Under the screen of an indoor care robot, a depth camera 165 mm wide, 30 mm high and 40 mm deep is screwed to a sheet panel, and this cover hides it and holds its window, a round-ended black pane of 102 × 20 × 1.5 mm. With the camera's centre on the panel's front face as datum, two M4 × 8 screws come from behind through the 2 mm panel at 91 mm to each side, neighbouring covers stand 107 mm to each side, a deck lies 28 mm below, cut away down to 39 mm under the cover itself, and the display is about 26 mm above. It carries nothing but its own weight and a knock, and 300 a year are required.

The cover is a deep box with screw bosses inside, which sheet forming can't give, and it is small enough for a modest mould. PC-ABS takes knocks.

Outside it measures 209 × 38 mm at the panel and is 47 mm deep, with 1° of draft. The side walls are 2.5 mm and the front about 3 mm. The pane sits flush in a recess 1.5 mm deep, on a ledge about 2 mm wide round an opening of 98 × 16 mm.

The bosses stand at ±91 mm, beyond the camera's ends at ±82.5 mm. Each takes a brass M4 insert and is cored almost to the front, so that no solid lump shrinks behind the face. At its root, though, its wall is still 2.9 mm thick on a front of 3 mm, where about 1.8 mm is the usual limit against sink marks. A faint ring can therefore show at each boss, and the mould's front face must be grained to hide it. A thin web ties each boss to the end wall. Roots are rounded to 1 mm.

The part in CadQuery (millimetres):

```python
"""Camera surround. The surround of the depth camera; a web ties each screw's boss to the end wall.

The camera's centre on the panel's front face lies at (0, -8, 825); x runs across, y to the rear and z up.
"""

import math
import cadquery as cq

HEAD_FRONT_Y = -8
CHIN, CHIN_Z, CHIN_WINDOW, CHIN_PANE = (209, 47, 38), 825, (102, 20), 1.5
SHELL = 2.5
CORNER_R = SHELL / 2
ROOT_R = 1
SIDES = (1, -1)

INSERT = (5, 6)  # brass insert M4: hole and length

CHIN_SCREW_X = 91
CHIN_FACE_Y = HEAD_FRONT_Y - CHIN[1]


def chin_form(inset=0):
    wide, deep, high = (side - 2 * inset for side in CHIN)
    length = deep + inset * 0.8
    draft = length * math.tan(math.radians(1))
    rear = cq.Sketch().rect(wide, high).vertices().fillet(5 - inset)
    front = cq.Sketch().rect(wide - 2 * draft, high - 2 * draft).vertices().fillet(5 - inset - draft)
    return (
        cq.Workplane("XZ", origin=(0, HEAD_FRONT_Y, CHIN_Z))
        .placeSketch(rear, front.moved(cq.Location(cq.Vector(0, 0, length))))
        .loft()
        .faces("<Y")
        .edges()
        .fillet(CORNER_R if inset else 2)
    )


def chin_slot(margin, deep):
    return (
        cq.Workplane("XZ", origin=(0, CHIN_FACE_Y, CHIN_Z))
        .slot2D(CHIN_WINDOW[0] + margin, CHIN_WINDOW[1] + margin)
        .extrude(-deep)
    )


# A boss with its web, and the hole for its insert, both standing on the XY plane
foot_h = CHIN[1] - 2
web_x0, web_x1, web_t = 3.6, CHIN[0] / 2 - CHIN_SCREW_X - 2, 1.2
web_draft = foot_h * math.tan(math.radians(0.5))
web = (
    cq.Workplane("XY", origin=((web_x0 + web_x1) / 2, 0, 0))
    .rect(web_x1 - web_x0, web_t)
    .workplane(offset=foot_h)
    .rect(web_x1 - web_x0 + 2 * web_draft, web_t + 2 * web_draft)
    .loft(ruled=True)
)
foot = cq.Workplane(obj=cq.Solid.makeCone(4.5, 5, foot_h)).union(web)
insert_hole = (
    cq.Workplane("XZ")
    .polyline([(0, 0), (INSERT[0] / 2, 0), (INSERT[0] / 2, INSERT[1]), (2.1, CHIN[1] - 3), (0, CHIN[1] - 3)])
    .close()
    .revolve(360, (0, 0), (0, 1))
)

feet = [cq.Plane((s * CHIN_SCREW_X, HEAD_FRONT_Y, CHIN_Z), (s, 0, 0), (0, -1, 0)).location for s in SIDES]

part = chin_form().cut(chin_form(SHELL))
for place in feet:
    part = part.union(cq.Workplane(obj=foot.val().moved(place)))

# The roots of the bosses and webs, at the floor and the end walls
inner_x = CHIN[0] / 2 - SHELL
part = part.edges(
    cq.selectors.BoxSelector(
        (-inner_x, CHIN_FACE_Y + 2.5, CHIN_Z - 2),
        (inner_x, HEAD_FRONT_Y - 0.5, CHIN_Z + 2),
    )
).fillet(ROOT_R)

for place in feet:
    part = part.cut(cq.Workplane(obj=insert_hole.val().moved(place)))

result = part.cut(chin_slot(0.2, CHIN_PANE)).cut(chin_slot(-4, 4))
```
